Seven leads pass through a window in a motor's cast rear shield, close behind the brake and the winding. They must not chafe on the metal.

- Window: 24 mm wide, from 27.5 to 52 mm below the shaft axis, corner radius 2 mm, in a wall at least 5.5 mm thick.
- Lower row, 49.6 mm below the axis: three leads of 2.4 mm at x = 0.5, 4.5 and 8.5 (x runs to the right of the axis, seen from the rear); two of 1.1 mm at x = -6 and -8.5.
- Upper row, 31 mm below the axis: two leads of 1.5 mm at x = ±1.5.
- The leads already hang through the window, with contacts crimped on that are wider than the leads.
- Fitted by hand from the rear, without glue.
- Up to 120 °C. 3,000 a year.

The heat rules out nitrile rubber, so the grommet is moulded in silicone.

Contacts too wide for the holes mean that no lead can be threaded. Each hole therefore has a 1 mm slit to the nearest edge, downward for the lower row and upward for the upper. The leads snap in sideways; then the block is pushed home and the window closes the slits.

It is 5 mm thick and, at its rear face, 0.3 mm larger than the window on every side, which holds it by grip alone. The sides taper by 2 degrees toward the front, which eases it in, but even the front face is over 0.1 mm larger than the window on every side and has to be squeezed to enter.

Between the rows a hollow leaves only a 2 mm web, so fingers can pinch the block smaller while it enters. The mould parts on the flat rear face.

CAD program (CadQuery, mm):

```python
"""Lead grommet."""

import cadquery as cq

CORE_DRAFT = 2
BRAKE_LEAD_AT = (0, -31)
WINDOW_W, WINDOW_FROM, WINDOW_TO = 24, 27.5, 52
GROMMET_T, GROMMET_WEB, GROMMET_GRIP, GROMMET_SLIT = 5, 2, 0.3, 1  # the leads snap in from the edge, with their contacts on
PHASE_WIRE = 2.4
BRAKE_WIRE = 1.5
SIGNAL_WIRE = 1.1
LEAD_Y = -49.6
PHASE_X, THERMISTOR_X, BRAKE_X = (8.5, 4.5, 0.5), (-6, -8.5), (1.5, -1.5)  # where the leads pass the grommet


def oblong(x0, y0, x1, y1, radius):
    return (
        cq.Sketch()
        .push([((x0 + x1) / 2, (y0 + y1) / 2)])
        .rect(x1 - x0, y1 - y0)
        .reset()
        .vertices()
        .fillet(radius)
    )


window = oblong(
    -WINDOW_W / 2 - GROMMET_GRIP,
    -WINDOW_TO - GROMMET_GRIP,
    WINDOW_W / 2 + GROMMET_GRIP,
    -WINDOW_FROM + GROMMET_GRIP,
    2 + GROMMET_GRIP,
)
grommet = cq.Workplane("XY").placeSketch(window).extrude(-GROMMET_T, taper=CORE_DRAFT)

hollow = oblong(
    GROMMET_T - WINDOW_W / 2 - GROMMET_WEB,
    LEAD_Y + 2 * GROMMET_WEB,
    WINDOW_W / 2 + GROMMET_WEB - GROMMET_T,
    BRAKE_LEAD_AT[1] - 2 * GROMMET_WEB,
    2,
)
grommet = grommet.cut(
    cq.Workplane("XY", origin=(0, 0, -GROMMET_T))
    .placeSketch(hollow)
    .extrude(GROMMET_T - GROMMET_WEB, taper=5 * CORE_DRAFT)
)  # lets it be pinched into the window

for wire_d, xs, y, way in (
    (PHASE_WIRE, PHASE_X, LEAD_Y, -1),
    (SIGNAL_WIRE + 0.1, THERMISTOR_X, LEAD_Y, -1),
    (BRAKE_WIRE, BRAKE_X, BRAKE_LEAD_AT[1], 1),
):
    holes = (
        cq.Workplane("XY")
        .pushPoints([(x, y) for x in xs])
        .circle((wire_d + 0.1) / 2)
        .extrude(-GROMMET_T)
    )
    slits = (
        cq.Workplane("XY")
        .pushPoints([(x, y + way * WINDOW_W / 2) for x in xs])
        .rect(GROMMET_SLIT, WINDOW_W)
        .extrude(-GROMMET_T)
    )
    grommet = grommet.cut(holes).cut(slits)

result = grommet
```
